Design the lower plate of a folding two-blade propeller hub. Datum: the motor's axis, with x through both blade pivots.

- Motor: a faced seat with four M3 threads on a 19 mm circle, at 45 degrees to x. A sheet cover of 1.5 mm lies between that seat and this plate, and a centring head of 11.96 mm stands 2 mm proud of the cover.
- Blades: pivots at x = ±26. Each root is 20 mm across with a neck 14 mm wide, and lies between this plate and an upper one, 9.2 mm above.
- An M4 countersunk screw comes down through the upper plate at each pivot. Its tip ends 4.3 mm below this plate's top face.
- Four 4 mm steel pins at (±16.5, ±9) stop the folding blades and locate the upper plate.
- At 6,300 rpm each blade pulls outward with about 1.9 kN. Drive torque is up to 3 N·m.
- Balance matters.
- 6,000 a year.

Centring decides the balance, so the plate is milled from 6061-T6: bore, screw holes and pivots come from one set-up. The 12 mm bore fits the 11.96 mm head with 0.04 mm of play.

The pull of both blades passes through the section beside that bore. The plate is 26 mm wide and 5.5 mm thick there, so (26 - 12) x 5.5 = 77 mm². The upper plate shares the pull and keeps it straight; even the whole 1.9 kN, pulling straight, would stress this plate to only 25 MPa. Without the upper plate the blades would pull 7.7 mm above the middle of its thickness. If the motor's seat gave no support, that would add 1,900 x 7.7 / (14 x 5.5² / 6) = 207 MPa of bending, about 230 MPa in all and close to the alloy's yield, so the hub must never run without the upper plate. Thickness is set by the threads instead: the blade screws engage for 4.3 mm, and their tips stay clear of the motor below.

The pin holes are 3.98 mm, a press fit. A pin's centre lies about 9 mm from the folded blade's centreline, which is half the neck plus the pin's radius, so the blade stops at 93 degrees.

From the middle the outline narrows toward the pivots, where less metal is needed.

The part in build123d (millimetres):

```python
"""Hub plate."""

import functools
import math
from build123d import *

HUB_CIRCLE = 19
SHAFT_HEAD = 12
HUB_LOW = 5.5
PIVOT = 26
HUB_STOPS = [(x, y) for x in (-16.5, 16.5) for y in (-9, 9)]
ADD = Mode.ADD
CUT = Mode.SUBTRACT


def sin(degrees):
    return math.sin(math.radians(degrees))


def cos(degrees):
    return math.cos(math.radians(degrees))


def tan(degrees):
    return math.tan(math.radians(degrees))


def polar(d, count, start=0):
    """Places on a circle of diameter d."""
    return [(d / 2 * cos(start + k * 360 / count), d / 2 * sin(start + k * 360 / count)) for k in range(count)]


def outline(points, r=0):
    """A flat face through the points, with corners of radius r; a point's third number is its own radius."""
    if sum(a[0] * b[1] - a[1] * b[0] for a, b in zip(points, [*points[1:], points[0]])) < 0:
        points = points[::-1]
    edges, corners = [], []
    for before, here, after in zip([points[-1], *points], points, [*points[1:], points[0]]):
        p, radius = Vector(here[:2]), here[2] if len(here) > 2 else r
        a, b = (Vector(before[:2]) - p).normalized(), (Vector(after[:2]) - p).normalized()
        half = a.get_angle(b) / 2
        corners.append((p + a * radius / tan(half), p + (a + b).normalized() * (radius / sin(half) - radius), p + b * radius / tan(half)) if radius else (p,))
    for here, after in zip(corners, [*corners[1:], corners[0]]):
        edges += [Edge.make_three_point_arc(*here)] * (len(here) > 1) if len(here) > 1 else []
        edges += [Edge.make_line(here[-1], after[0])] if (here[-1] - after[0]).length > 1e-6 else []
    return Face(Wire(edges))


def raised(sketch, z0, z1, mode=ADD, draft=0, at=Plane.XY):
    """Extrudes the sketch from z0 to z1 of that plane; with draft it narrows toward z1."""
    if not draft:
        return extrude(at.location * Pos(0, 0, z0) * sketch, amount=z1 - z0, dir=at.z_dir, mode=mode)
    solid = Solid.extrude_taper(sketch, (0, 0, abs(z1 - z0)), draft)
    return add(at.location * Pos(0, 0, z0) * (solid if z1 > z0 else solid.mirror(Plane.XY)), mode=mode)


def pegs(d, places, z0, z1, mode=ADD, draft=0, at=Plane.XY):
    """Round bosses or holes of diameter d at z0; with draft they narrow toward z1."""
    length, made = abs(z1 - z0), []
    for x, y in places:
        foot = Plane(at.from_local_coords((x, y, z0)), x_dir=at.x_dir, z_dir=at.z_dir * math.copysign(1, z1 - z0))
        made.append(Solid.make_cone(d / 2, d / 2 - length * tan(draft), length, foot) if draft else Solid.make_cylinder(d / 2, length, foot))
    return add(made, mode=mode)


def rod(d, z0, z1, mode=ADD, draft=0, at=Plane.XY):
    return pegs(d, [(0, 0)], z0, z1, mode, draft, at)


HUB_SCREWS = polar(HUB_CIRCLE, 4, 45)
PIVOTS = [(-PIVOT, 0), (PIVOT, 0)]
HUB_PLAN = [(-PIVOT - 9.5, -7, 6.5), (-19, -13, 6), (19, -13, 6), (PIVOT + 9.5, -7, 6.5), (PIVOT + 9.5, 7, 6.5), (19, 13, 6), (-19, 13, 6), (-PIVOT - 9.5, 7, 6.5)]


@functools.cache
def make_hub_plate():
    with BuildPart() as plate:
        raised(outline(HUB_PLAN), 0, HUB_LOW)
        rod(SHAFT_HEAD, 0, HUB_LOW, CUT)
        pegs(3.2, HUB_SCREWS, 0, HUB_LOW, CUT)
        pegs(4, PIVOTS, 0, HUB_LOW, CUT)
        pegs(3.98, HUB_STOPS, 0, HUB_LOW, CUT)
    return plate.part


result = make_hub_plate()
```
